- Joins a drone's swinging wing to its pivot pin.
- Datum: pin axis, with the span running outward.
- Pin: 7.98 across. A 3 x 20 dowel through pin and root carries the sweep torque. It must point along the body when the wing is swept 44 degrees, so that a punch reaches it.
- Spar: carbon strip, 10 wide and 4 thick, centred 6 ahead of the pin, starting 12 out.
- Above and below: bush flanges 6.1 apart, with a thrust washer, 16 across and nominally 0.5 thick, bonded to each face of the root. Its gauge is chosen to leave the wing 0.1 of end play.
- Lift: 30 N, 278 out. A knock of 10 N at the tip, 618 out, must not shear the joint.
- 120 a year, outdoors.

The bushes and washers leave 5.1, so the root is 5 thick and the wing keeps 0.1 of end play. Plate of this thickness can be more than 0.1 off, so the washers' gauge is chosen to suit each root. The outline is milled from the plate: a laser would leave fine cracks in the edges of 7075, just where the prongs are stressed most. The pin's bore and the dowel's hole are then reamed, and plugged during black anodising, which would otherwise close them by about 0.01 to 0.02. The pin has only 0.02 of play.

The spar lies in a fork and is bonded over 56 of its length. The prongs are 3.95 and 2.95 wide. If they carried all the bending just outside the eye, they would see 30 x 261 / 28.8 = 270 MPa. That is about the yield of 6061, so I use 7075-T6, which yields near 500.

The eye is 28 across round an 8 bore. The dowel hole crosses it at 134 degrees to the span, which brings it in line with the body at 44 degrees of sweep. It is reamed to 2.98 for a press fit and leaves 1 of metal above and below. The tip knock puts 6.2 / 0.008 = 770 N on each shear face, 109 MPa in the dowel.

CAD program (CadQuery, mm):

```python
"""Wing root."""

import math

import cadquery as cq

SWEEP = 44
SPAR, SPAR_Y, SPAR_X = (400, 10, 4), 6, 12
ROOT_R, ROOT_T, ROOT_L, ROOT_BACK = 14, 5, 68, -3
BOND = 0.1
PIN_D = 8
DOWEL_FIT = 0.02
ROOT_DOWEL = (3, 20)


def drill(part, point, up, d, depth):
    """Drills a hole from the point, against the direction up."""
    plane = cq.Plane(origin=point, xDir=(0, 0, 1), normal=up)
    return part.cut(cq.Workplane(plane).circle(d / 2).extrude(-depth))


def cut_out(x0, x1, y0, y1, radius=4):
    """A window (x0, x1, y0, y1) with round corners; here, the spar's slot."""
    return (
        cq.Workplane("XY")
        .box(x1 - x0, y1 - y0, 2 * ROOT_T)
        .edges("|Z")
        .fillet(radius)
        .translate(((x0 + x1) / 2, (y0 + y1) / 2, 0))
    )


angle = math.radians(90 + SWEEP)
ROOT_PIN = (math.cos(angle), math.sin(angle), 0)  # in the wing's coordinates
ROOT_HOLE = (ROOT_R * ROOT_PIN[0], ROOT_R * ROOT_PIN[1], 0)

slot = SPAR[1] + BOND
corner_x = math.sqrt(ROOT_R**2 - ROOT_BACK**2)  # where the back edge meets the disc

root = (
    cq.Workplane("XY")
    .moveTo(0, ROOT_R)
    .lineTo(ROOT_L, ROOT_R)
    .lineTo(ROOT_L, ROOT_BACK)
    .lineTo(corner_x, ROOT_BACK)
    .threePointArc((-ROOT_R, 0), (0, ROOT_R))
    .close()
    .extrude(ROOT_T / 2, both=True)
    .edges("|Z")
    .edges(cq.selectors.NearestToPointSelector((corner_x, ROOT_BACK, 0)))
    .fillet(2.5)
    .cut(cut_out(SPAR_X - 2.5, ROOT_L + 10, SPAR_Y - slot / 2, SPAR_Y + slot / 2, radius=2.5))
    .edges("|Z and >X")
    .fillet(0.8)
    .cut(cq.Workplane("XY").circle(PIN_D / 2).extrude(ROOT_T, both=True))
    .edges("%CIRCLE")
    .filter(lambda e: abs(e.radius() - PIN_D / 2) < 0.01)
    .chamfer(0.3)
)
root = drill(root, ROOT_HOLE, ROOT_PIN, ROOT_DOWEL[0] - DOWEL_FIT, 2 * ROOT_R)

result = root
```
